Twelve pistons of a pipette hang on one bar, which must stay level as it slides. This fixed shaft guides it, and also carries the bar's return spring. Heights are from the top of the housing's shelf.
- Bearing: brass, 3.5 mm bore, 31 mm long. Its lower end moves between 17.4 and 3.6 mm, and its upper end reaches 48.4 mm. Play must be about 0.015 mm, with the full length always engaged.
- Return spring: 6.5 mm outside, 5.3 mm inside. It stands on the shaft, starting at 1.2 mm, must stay centred, and pushes down with up to 8.6 N.
- Pistons pass on both sides, 3.7 mm from the axis.
- Below the shelf, two housing halves close on the shaft in three ribs bored 1.92 mm, down to −12.5 mm. Neighbouring parts leave a gap of 2.3 mm there.
- Water and ethanol vapour; 8,000 a year.

Straightness and a close fit decide this part. It is turned from 7 mm bar of 304 stainless steel, which needs no plating against the vapour. Shank and tail are then ground in line, and the surface is polished. Cold heading doesn't suit it: extruding the tail from 3.5 to 2 mm takes off 67% of the section, where a free extrusion allows about 30%, and 304 hardens fast.

The shank is 3.485 mm across, which gives the 0.015 mm of play. It ends 49 mm above the shelf, and its lead-in is 0.6 mm long, so the bearing is fully engaged even at its highest point.

The collar lies on the shelf. It is 1.2 mm thick and 6.8 mm across: wide enough for the whole spring, and 0.3 mm clear of the pistons. A cone above it, 5.1 mm at its base and 1 mm high, centres the spring and ends below the bearing's lowest position. The tail is 2 mm across and 13 mm long. It fits the 2.3 mm gap, and the ribs nip it by 0.08 mm.

The model, in OpenSCAD:

```openscad
// Guide shaft, drawn tail up and fitted tail down; z = 0 is the top of the cone, 2.2 mm above the shelf.
// The collar lies on the shelf, the cone centres the return spring, and the housing halves nip the tail.

$fn = 96;

GUIDE_D = 3.5;
GUIDE_PLAY = 0.015;
GUIDE_L = 49;
GUIDE_COLLAR_D = 6.8;
GUIDE_COLLAR_H = 1.2;
TAIL_D = 2;
TAIL_L = 13;
RETURN_SPRING = [0.6, 6.5];  // wire, outside diameter

// The outline of a ground pin that points down from z = 0 and ends in a lead-in.
function shank(d, length) =
    [[0, -length], [d / 2 - 0.25, -length], [d / 2, 0.6 - length], [d / 2, 0]];

COLLAR_TOP = 1 + GUIDE_COLLAR_H;
GUIDE_SHAFT = concat(shank(GUIDE_D - GUIDE_PLAY, GUIDE_L - COLLAR_TOP), [
    [RETURN_SPRING[1] / 2 - RETURN_SPRING[0] - 0.1, 1],
    [GUIDE_COLLAR_D / 2, 1],
    [GUIDE_COLLAR_D / 2, COLLAR_TOP],
    [TAIL_D / 2, COLLAR_TOP],
    [TAIL_D / 2, COLLAR_TOP + TAIL_L],
    [0, COLLAR_TOP + TAIL_L]
]);

rotate_extrude()
    polygon(GUIDE_SHAFT);
```
